Please design the plug insert for the 13-pin side of a trailer adapter; 200,000 a year. Datum: the axis and the rear end of the housing that turns round it.

- Housing: bore 34.5 mm at the datum, narrowing to 34.2 at 16.2 forward. Its end face pushes the insert home.
- Vehicle's socket: a 36.5 mm bore passes over the insert's rear end and seals on a 33 × 1.5 mm O-ring. Its contact block needs a 30.9 mm bore, open to the rear, with a key 3.6 mm wide and 2 mm high at the bottom.
- Seven 3.5 mm pins, ending 2 mm behind the datum, with 3.6 mm roots from 12 to at least 16.9 forward. Seen from the front: (0, ±5), (±3.5, 0), and at 126°, 162° and 198° on a 24 mm circle.
- Front carrier: a ring 29.1 mm across, ending 17.8 forward, to be joined for good. It stands on a floor 19.5 forward, inside a rim with a 31.1 mm bore that ends 16.4 forward. Links between the two reach radius 13.7, with rivet heads back to 16.5 forward, and must stay dry.

The key takes 3.5 Nm.

The part is a cup that faces the vehicle, with a short wall on the other side to enclose the links. It is moulded in PA6-GF30 along the axis, with two slides for the O-ring's groove.

The shroud is 33.9 mm outside at its front and follows the housing's draft, so the turning gap stays at 0.15 mm a side. Its wall is 1.5 mm. The flange that the housing pushes on is 36.2 mm across, and the vehicle's bore clears it. The groove's floor is 34.2 mm, which leaves 1.15 mm for the 1.5 mm cord.

The base is 2 mm thick. Bosses lengthen the pins' holes to 4.2 mm, and at 3.58 mm they grip the roots lightly. That spares the 3.2 mm of plastic outside the outer three.

The front wall laps the ring by 0.2 mm over 1.2 mm, as a shear joint for ultrasonic welding. On the key, 3.5 Nm is 240 N over 15.3 × 2 mm, about 8 MPa.

CAD program (FreeCAD, mm):

```python
"""Rear carrier. The axis is z, which points forward; the datum, the housing's rear end, is at z = -43."""

import FreeCAD as App
import Part
from FreeCAD import Vector
from math import cos, radians, sin, tan

DRAFT = 0.6
PLAY, END_PLAY = 0.15, 0.2  # a side, between mouldings that turn on each other
WELD_LAP, WELD_DEPTH = 0.2, 1.2  # shear joints, drawn as moulded: the lap melts in the ultrasonic weld
REAR_X = -43
NECK_R = 17.1
PLUG_PCR, PLUG_STEP, DIAMOND = 12, 36, (3.5, 5)
SHROUD_R, NOSE_X, PLUG_KEY = 15.45, -47.3, (3.6, 2)
BASE_X, PLATE_X, BASE_BACK_X = -26.8, -29, -31  # rear carrier
SEAM_R = 14.55
CHAMBER_R = 15.5
LINK_T = 0.5
LINK_X = -26.1
HEAD_H = 0.4
ROOT_D = 3.6
LEAD_IN = 0.3
ROOT_PRESS = 0.02
PIN_BOSS_D = 6.4
FLANGE_R, FLANGE_BACK_X = 18.1, -44.4
SEAL_SEAT_R, SEAL_GROOVE_W, SEAL_LIP_R = 17.1, 1.9, 17.9


def lean(length):
    """What a drafted wall gains over this length."""
    return abs(length) * tan(radians(DRAFT))


def polar(r, angle):
    return r * cos(radians(angle)), r * sin(radians(angle))


def circles_at(shape, r, z):
    """The circular edges of this radius at this height."""
    return [
        e for e in shape.Edges
        if isinstance(e.Curve, Part.Circle) and abs(e.Curve.Radius - r) < 1e-4 and abs(e.Curve.Center.z - z) < 1e-4
    ]


def rectangle(width, height, y, z):
    """A wire across the axis, centred on x = 0."""
    w, h = width / 2, height / 2
    return Part.makePolygon([
        Vector(-w, y - h, z), Vector(w, y - h, z), Vector(w, y + h, z), Vector(-w, y + h, z), Vector(-w, y - h, z),
    ])


PLUG = {1: (0, DIAMOND[1]), 2: (DIAMOND[0], 0), 3: (0, -DIAMOND[1]), 4: (-DIAMOND[0], 0)}
PLUG |= {n: polar(PLUG_PCR, 90 + PLUG_STEP * (8 - n)) for n in (5, 6, 7)}
RING_X = LINK_X + LINK_T + HEAD_H

flange_x, shroud_out, lip_x = REAR_X - END_PLAY, NECK_R - PLAY, FLANGE_BACK_X - SEAL_GROOVE_W

# Shroud, flange, the seal's groove, and the wall round the links; the room over the wall traps the weld's flash
mouth, wall_r, wall_x = (SHROUD_R + lean(NOSE_X - BASE_BACK_X), NOSE_X), SEAM_R - WELD_LAP, RING_X + WELD_LAP + WELD_DEPTH
cup = Part.makePolygon([Vector(r, 0, z) for r, z in (
    (0, PLATE_X), (wall_r - lean(wall_x - PLATE_X), PLATE_X), (wall_r, wall_x), (CHAMBER_R - lean(wall_x - BASE_X), wall_x),
    (CHAMBER_R, BASE_X), (shroud_out, BASE_X), (shroud_out + lean(flange_x - BASE_X), flange_x), (FLANGE_R, flange_x),
    (FLANGE_R, FLANGE_BACK_X + 0.1), (SEAL_SEAT_R, FLANGE_BACK_X), (SEAL_SEAT_R, lip_x), (SEAL_LIP_R, lip_x - 0.1),
    (SEAL_LIP_R, NOSE_X), mouth, (SHROUD_R, BASE_BACK_X), (0, BASE_BACK_X), (0, PLATE_X),
)])
carrier = Part.Face(cup).revolve(Vector(0, 0, 0), Vector(0, 0, 1), 360)
for corner, radius in (((SHROUD_R, BASE_BACK_X), 0.4), ((shroud_out, BASE_X), 0.4), (mouth, 0.4), ((SEAL_LIP_R, NOSE_X), 0.7)):
    carrier = carrier.makeFillet(radius, circles_at(carrier, *corner))

# Key between the empty places 12 and 13
key_w, key_h, key_l = PLUG_KEY[0], PLUG_KEY[1] + 0.5, BASE_BACK_X - NOSE_X - 1
key_y = PLUG_KEY[1] - SHROUD_R - key_h / 2
key = Part.makeLoft([
    rectangle(key_w, key_h, key_y, NOSE_X + 1),
    rectangle(key_w + 2 * lean(key_l), key_h + 2 * lean(key_l), key_y, BASE_BACK_X),
], True, True)

# Bosses grip the plug pins
boss_h = Vector(0, 0, BASE_X - PLATE_X)
pins = Part.makePolygon([Vector(*PLUG[n], PLATE_X) for n in (4, 3, 2, 1, 4)])
diamond = Part.Face(pins.makeOffset2D(PIN_BOSS_D / 2)).extrude(boss_h)

inner, outer = PLUG_PCR - PIN_BOSS_D / 2, PLUG_PCR + PIN_BOSS_D / 2
first, middle, last = [90 + PLUG_STEP * (8 - n) for n in (7, 6, 5)]
outer_first, outer_middle, outer_last = [Vector(*polar(outer, a), PLATE_X) for a in (first, middle, last)]
inner_first, inner_middle, inner_last = [Vector(*polar(inner, a), PLATE_X) for a in (first, middle, last)]
first_tip = Vector(*polar(PLUG_PCR, first), PLATE_X) + Vector(*polar(PIN_BOSS_D / 2, first - 90), 0)
last_tip = Vector(*polar(PLUG_PCR, last), PLATE_X) + Vector(*polar(PIN_BOSS_D / 2, last + 90), 0)
outline = Part.Wire([
    Part.Arc(outer_first, outer_middle, outer_last).toShape(),
    Part.Arc(outer_last, last_tip, inner_last).toShape(),
    Part.Arc(inner_last, inner_middle, inner_first).toShape(),
    Part.Arc(inner_first, first_tip, outer_first).toShape(),
])
row = Part.Face(outline).extrude(boss_h)
carrier = carrier.fuse([key, diamond, row])

root_r, mouth_r = (ROOT_D - ROOT_PRESS) / 2, (ROOT_D + LEAD_IN) / 2
sink = (mouth_r - root_r) / tan(radians(60 / 2))
holes = []
for x, y in PLUG.values():
    holes.append(Part.makeCylinder(root_r, BASE_X - sink - BASE_BACK_X + 1, Vector(x, y, BASE_BACK_X - 1)))
    holes.append(Part.makeCone(root_r, mouth_r, sink, Vector(x, y, BASE_X - sink)))
carrier = carrier.cut(holes)

result = carrier
Part.show(result)
```
